A 4.2 kg battery, 196 wide, 78 high and 212 long, slides into a road robot from the rear and needs a support that holds its underside 42 above the chassis floor, also when the robot is carried at 2 g. Measured forward from the rear wall's inner face, M4 screws come up through the floor at 23.5 and 196.5, 70 each side of the centre line; the front wall is at 224, and a cover's side walls stand 100 each side. The opening's sill is 1.5 lower than the battery's final height, so the pack has to rise as it is pushed in; the bay is dry but shaken, and we build 300 a year.

At 2 g the pack weighs 82 N, which is little, so 2 mm 5052 sheet is ample. A top-hat section gives the height in one laser-cut and bent piece: a deck 120 wide and 203 long, 42 up, on feet 18 wide. Clinch nuts in the feet let the screws be driven from below after the cradle is in place.

The battery arrives 1.5 low and would butt against a square rear edge. The deck therefore ends in a lip 10 long, bent down 20 degrees. The lip's end lies about 2 below the sill, so the pack always meets the slope. It is 104 wide, which keeps it inside the bends of the hat, and it stops just over 1 mm from the rear wall. The sheet is anodised.

CAD program (CadQuery, mm):

```python
"""Battery cradle. y runs to the robot's rear and z up; the rear wall's inner face is at y = 41.5, the top of the chassis floor at z = 118."""

from math import cos, radians, sin, tan
import cadquery as cq

BOTH = (1, -1)
CLINCH_HOLE = {3: 4.2, 4: 5.4, 5: 6.4, 6: 8.7}
SHEET = 2
PLATE = 3
RELIEF = 1
CHASSIS_Z = 115
BATTERY_Z = 160
CRADLE_HALF = 60
BAY_Y = (-175, 28)
LIP_HALF, LIP_LONG, LIP_ANGLE = 52, 10, 20  # it leads the battery from the sill up onto the cradle

CRADLE_SCREWS = [(s * (CRADLE_HALF + 10), -155) for s in BOTH]
BEAM_SCREWS = [(s * (CRADLE_HALF + 10), 18) for s in BOTH]


def hat(half, top, base, span, t, foot):
    """A top-hat section along y, with its feet on base."""
    right = [
        (half - t, top - t),
        (half - t, base),
        (half + foot, base),
        (half + foot, base + t),
        (half, base + t),
        (half, top),
    ]
    left = [(-x, z) for x, z in reversed(right)]
    outside = [(half, top), (half - t, base)]
    inside = [(half - t, top - t), (half, base + t)]

    def along(corners):
        return lambda e: any(
            abs(abs(e.Center().x) - x) < 0.01 and abs(e.Center().z - z) < 0.01 for x, z in corners
        )

    return (
        cq.Workplane("XZ", origin=(0, span[0], 0))
        .polyline(right + left)
        .close()
        .extrude(span[0] - span[1])
        .edges("|Y")
        .filter(along(outside))
        .fillet(2 * t)
        .edges("|Y")
        .filter(along(inside))
        .fillet(t)
    )


root, under = BAY_Y[1] + 2 * RELIEF, BATTERY_Z - SHEET
slope = radians(LIP_ANGLE)
tip = (root + LIP_LONG * cos(slope), under - LIP_LONG * sin(slope))
crest = root + SHEET * tan(slope / 2)
lip = (
    cq.Workplane("YZ")
    .polyline([
        (BAY_Y[1] - 1, under),
        (root, under),
        tip,
        (tip[0] + SHEET * sin(slope), tip[1] + SHEET * cos(slope)),
        (crest, BATTERY_Z),
        (BAY_Y[1] - 1, BATTERY_Z),
    ])
    .close()
    .extrude(LIP_HALF, both=True)
    .edges(cq.selectors.NearestToPointSelector((0, crest, BATTERY_Z)))
    .fillet(2 * SHEET)
    .edges(cq.selectors.NearestToPointSelector((0, root, under)))
    .fillet(SHEET)
)

holes = (
    cq.Workplane("XY", origin=(0, 0, CHASSIS_Z))
    .pushPoints(CRADLE_SCREWS + BEAM_SCREWS)
    .circle(CLINCH_HOLE[4] / 2)
    .extrude(8)
)

cradle = (
    hat(CRADLE_HALF, BATTERY_Z, CHASSIS_Z + PLATE, BAY_Y, SHEET, foot=18)
    .union(lip)
    .cut(holes)
)

result = cradle
```
